This is the last gear and output shaft of a servo: 3.92 N m at stall with 163 N sideways at the tip, 1.3 N m working, 50,000 a year, in a greased case with its tip out in the wet. Heights start at the lower bearing's underside.

- Bearings: 5 mm bore, 0 to 3.0; 6 mm bore, 14.15 to 17.65.
- Shaft seal: a 6 x 0.8 O-ring in the cover rubs on the 6 mm journal, from 17.75 to 18.55.
- Driving pinion: 11 teeth, module 0.5, shift 0.55, 11.1 mm away, from 6.05 up. Ratio 3:1.
- The neighbouring parts leave 5.7 to 11.0 free for the teeth, within a radius of 8.8.
- A wheel 15.5 mm across turns on the pinion's axis, from 11.0 to 13.8.
- Another, 16.2 mm across, turns on the same axis, from 3.35 to 4.15.
- Stops: cover blocks outside radius 6.6, from 10.95 up, must catch this part 100° either side of centre. The cover's bearing face is at 14.15.
- Potentiometer: a split, springy blade 2 wide and 1.26 thick enters 1.8 from below.
- Arm: 25-tooth spline, 5.9 mm, from 19.35 to 23.35, with an M3 screw.

One piece carries the torque from tooth to spline with no joint to slip. The wheel has 33 teeth and is 4.6 mm wide, which leaves 0.35 mm to the wheel above and to the deck's lip below. Its base radius is 7.75 mm, so stall puts 506 N on the flank, about 2,290 MPa. That calls for case-hardened 16MnCr5, cold-headed to save bar, then turned and hobbed, with ground journals.

Above the teeth the shaft is 6.5 mm across, and the neighbouring wheel passes it with 0.1 mm to spare, so it can't be thicker. A 5.6 mm shoulder sits on the lower bearing's inner ring, and clears the 16.2 mm wheel by 0.2 mm.

A 2 mm wide lug stands 3.15 mm above the wheel's face to meet the stops. It is cut from the solid, with a 0.3 mm radius at its foot. The slot below is 1.2 mm wide, so the 1.26 mm blade springs in it without play. A 5.1 mm groove lets the spline tool run out, and nickel protects the exposed tip.

The part in CadQuery (millimetres):

```python
"""Output gear. Wheel, stop lug, both journals and spline in one; its origin is the middle of the wheel's underside, 6.05 above the lower bearing's.

The heights among the constants are measured from the underside of the case, 21.15 below the lower bearing's.
"""

import math
import cadquery as cq

WALL = 1.5
LEAD_IN = 0.3
PRESSURE_ANGLE = 20
MODULE, TEETH, SHIFT, BACKLASH = 0.5, 33, -0.343, 0.025
TIP_D = MODULE * (TEETH + 2 + 2 * SHIFT)
ROOT_D = MODULE * (TEETH - 2.5 + 2 * SHIFT)
END_PLAY, TIP_GAP = 0.15, 0.2  # along each shaft; round each wheel
GEAR_GAP = END_PLAY + 0.2  # between gears that pass each other: 0.2 is left when a shaft has floated
WHEEL_1_T, WHEEL_2_T, WHEEL_3_T, OUTPUT_WHEEL_T = 0.8, 1.2, 2.8, 4.6
WHEEL_1_Z = 24.5
WHEEL_2_Z = WHEEL_1_Z + WHEEL_1_T + GEAR_GAP
OUTPUT_Z = WHEEL_2_Z + WHEEL_2_T + GEAR_GAP  # the third pinion begins here too
WHEEL_3_Z = OUTPUT_Z + OUTPUT_WHEEL_T + GEAR_GAP
SEATS_Z = WHEEL_3_Z + WHEEL_3_T + GEAR_GAP  # the mouths of the top cover's bushes and of its bearing's seat
PINIONS_TOP = SEATS_Z - END_PLAY
UPPER_BEARING = (6, 13, 3.5, 8.2)
LOWER_BEARING = (5, 11, 3, 6.9)
LOWER_BEARING_Z = WHEEL_1_Z - GEAR_GAP - LOWER_BEARING[2]
JOURNAL_PLAY, SHOULDER_D, LOWER_SHOULDER_D, ROOT_R = 0.005, 6.5, 5.6, 0.5
SPLINE_TEETH, SPLINE_D, SPLINE_ROOT, SPLINE_LAND = 25, 5.9, 5.2, 0.1  # the 25T servo spline; the land is a part of the pitch
SPLINE_Z, SPLINE_TOP, SPLINE_CHAMFER = 40.5, 44.5, 0.45
RUN_OUT_D, RUN_OUT_W = 5.1, 0.6  # the groove at the spline's foot, inside the cover
ARM_THREAD, ARM_THREAD_DEPTH, ARM_THREAD_SINK = 3, 6.5, 3.5
TAP_DRILL, TAP_DRILL_DEPTH = 2.5, 8
SLOT_L, SLOT_W, SLOT_H = 2.8, 1.2, 2.0  # takes the potentiometer's blade
LUG_W, LUG_BLEND_R, LUG_FOOT_R, LUG_TOP = 2.0, 3.1, 0.3, SEATS_Z - GEAR_GAP  # the stop lug, cut from the solid on the wheel's face
DECK_FLOOR = WHEEL_1_Z - GEAR_GAP


def polar(radius, degrees):
    return radius * math.cos(math.radians(degrees)), radius * math.sin(math.radians(degrees))


def cylinder(diameter, height):
    """A cylinder that stands on the wheel's underside, or hangs from it if the height is negative."""
    return cq.Workplane("XY").circle(diameter / 2).extrude(height)


def within(low, high):
    """Selects what lies wholly inside a box."""
    return cq.selectors.BoxSelector(low, high, boundingbox=True)


def flank():
    """Points up one flank, from root to tip, as (radius, degrees from the middle of the tooth)."""
    pressure = math.radians(PRESSURE_ANGLE)
    base = MODULE * TEETH / 2 * math.cos(pressure)
    half = (math.pi / 2 + 2 * SHIFT * math.tan(pressure) - BACKLASH / MODULE) / TEETH + math.tan(pressure) - pressure
    last = math.sqrt((TIP_D / 2 / base) ** 2 - 1)
    rolls = [last * math.sqrt(k / 4) for k in range(5)]
    involute = [(base * math.hypot(1, t), math.degrees(half - t + math.atan(t))) for t in rolls]
    return [(ROOT_D / 2, involute[0][1])] + involute  # straight from the root to the base circle


def toothed():
    """The outline of an involute gear with one tooth on +x."""
    side, pitch = flank(), 360 / TEETH
    (root, foot), (tip, land) = side[0], side[-1]
    outline = cq.Workplane("XY").moveTo(*polar(root, -foot))
    for k in range(TEETH):
        middle = k * pitch
        rise = [polar(r, middle - a) for r, a in side]
        fall = [polar(r, middle + a) for r, a in reversed(side)]
        outline = (
            outline.lineTo(*rise[1])
            .spline(rise[2:], includeCurrent=True)
            .threePointArc(polar(tip, middle), fall[0])
            .spline(fall[1:-1], includeCurrent=True)
            .lineTo(*fall[-1])
            .threePointArc(polar(root, middle + pitch / 2), polar(root, middle + pitch - foot))
        )
    return outline.close()


def spline_points():
    """The corners of the serration, with one tooth on +x."""
    tooth = ((SPLINE_D, -SPLINE_LAND), (SPLINE_D, SPLINE_LAND), (SPLINE_ROOT, 0.5 - SPLINE_LAND), (SPLINE_ROOT, 0.5 + SPLINE_LAND))
    return [polar(d / 2, (k + part) * 360 / SPLINE_TEETH) for k in range(SPLINE_TEETH) for d, part in tooth]


def output_wheel():
    """The wheel with the shaft's shoulder and the stop lug, which points to -x and ends in the stubs of two teeth."""
    height = LUG_TOP - OUTPUT_Z
    lug = (
        cylinder(SHOULDER_D, height)
        .union(cq.Workplane("XY").center(-TIP_D / 2, 0).rect(TIP_D, LUG_W).extrude(height))
        .edges("|Z")
        .edges(cq.selectors.BoxSelector((-SHOULDER_D / 2, -LUG_W, 0), (0, LUG_W, height)))
        .fillet(LUG_BLEND_R)
    )
    return (
        cylinder(2 * (TIP_D + WALL), OUTPUT_WHEEL_T)
        .union(lug)
        .edges(within((-TIP_D - 0.5, -SHOULDER_D, OUTPUT_WHEEL_T - 0.1), (SHOULDER_D, SHOULDER_D, OUTPUT_WHEEL_T + 0.1)))
        .fillet(LUG_FOOT_R)
        .intersect(toothed().extrude(height))
    )


top, spline_foot, foot = SPLINE_TOP - OUTPUT_Z, SPLINE_Z - OUTPUT_Z, LOWER_BEARING_Z - OUTPUT_Z

spline = (
    cq.Workplane("XY", origin=(0, 0, spline_foot))
    .polyline(spline_points())
    .close()
    .extrude(top - spline_foot)
    .intersect(cq.Workplane(obj=cq.Solid.makeCone(SPLINE_D / 2 - SPLINE_CHAMFER + top, SPLINE_D / 2 - SPLINE_CHAMFER, top)))
)
slot = cq.Workplane("XY", origin=(0, 0, foot)).slot2D(SLOT_L, SLOT_W).extrude(SLOT_H)

gear = (
    output_wheel()
    .union(cylinder(LOWER_SHOULDER_D, DECK_FLOOR - OUTPUT_Z))
    .edges(within((-3, -3, -0.1), (3, 3, 0.1)))
    .fillet(ROOT_R)
    .union(cylinder(LOWER_BEARING[0] - JOURNAL_PLAY, foot))
    .faces("<Z")
    .edges()
    .chamfer(LEAD_IN)
    .union(cylinder(SHOULDER_D, PINIONS_TOP - OUTPUT_Z))
    .union(cylinder(UPPER_BEARING[0] - JOURNAL_PLAY, spline_foot - RUN_OUT_W))
    .faces(">Z")
    .edges()
    .chamfer(TIP_GAP)
    .union(cylinder(RUN_OUT_D, spline_foot))
    .union(spline)
    .cut(slot)
    .edges(within((-SLOT_L / 2 - 0.1, -SLOT_W, foot - 0.1), (SLOT_L / 2 + 0.1, SLOT_W, foot + 0.1)))
    .chamfer(LEAD_IN)
)

result = (
    gear.faces(">Z")
    .workplane(origin=(0, 0, top))
    .cskHole(ARM_THREAD, ARM_THREAD_SINK, 90, depth=ARM_THREAD_DEPTH)
    .faces(">Z")
    .workplane(origin=(0, 0, top))
    .hole(TAP_DRILL, TAP_DRILL_DEPTH)
)
```
